This is the core that holds a 6 mm magnetic piston together.

- It carries a stack of ring magnets and steel yokes, 2.1 mm in the bore and 19.5 mm long. The magnets push each other apart.
- A brass end closes the stack on each side. From the stack's face, each end has a reamed 2.0 mm bore 4 mm deep, then an M1.6 thread down to 7.8 mm.
- The ends are tightened with 0.1 N m. They must clamp on the stack before anything bottoms, and must sit true to the core's axis.
- It must not carry the magnets' field from one to the next.
- Dry compressed air, -10 to 60 °C; 3,000 a year.

The core runs through the middle of the magnets, so it is 304 stainless, which carries little flux and doesn't rust in air.

The 2.0 mm shank is drawn rod left at its size. It is 24.7 mm long and so reaches 2.6 mm into each end's reamed bore. That fit centres the ends, because an M1.6 thread alone would let them sit crooked.

Each end of the rod is turned down to a 1.6 mm stud, 4.4 mm long with 3.5 mm of thread. Overall length is 33.5 mm, so a stud reaches 7 mm into its end. About 3 mm of thread engages, with 0.8 mm to spare at the bottom, and the shank stops 1.4 mm short of its bore's floor. Only the stack is clamped.

0.1 N m pulls with about 100 / (0.2 × 1.6) = 310 N, or 245 MPa in the thread. Annealed 304 yields at about 210 MPa, so that calls for lightly cold-drawn rod with a yield of at least 400 MPa. It mustn't be drawn hard, because that turns 304 partly magnetic and the core would then carry some of the field.

The model, in CadQuery:

```python
"""Piston shaft."""

import cadquery as cq

M1_6 = (1.6, 0.35, 1.25)
EDGE = 0.3
MAGNETS, MAGNET_T, YOKE_T = 4, 3, 1.5
POLE_PITCH = MAGNET_T + YOKE_T
HALF_STACK = (MAGNETS * POLE_PITCH + YOKE_T) / 2
ROD_D = 2
ROD_ENTERS = 7
ROD_STUD = 4.4
ROD_L = 2 * (HALF_STACK + ROD_ENTERS)

shaft = (
    cq.Workplane("XY")
    .circle(M1_6[0] / 2)
    .extrude(ROD_L)
    .faces("<Z or >Z")
    .edges()
    .chamfer(EDGE)
)
rod = (
    cq.Workplane("XY")
    .workplane(offset=ROD_STUD)
    .circle(ROD_D / 2)
    .extrude(ROD_L - 2 * ROD_STUD)
)

result = shaft.union(rod)
```
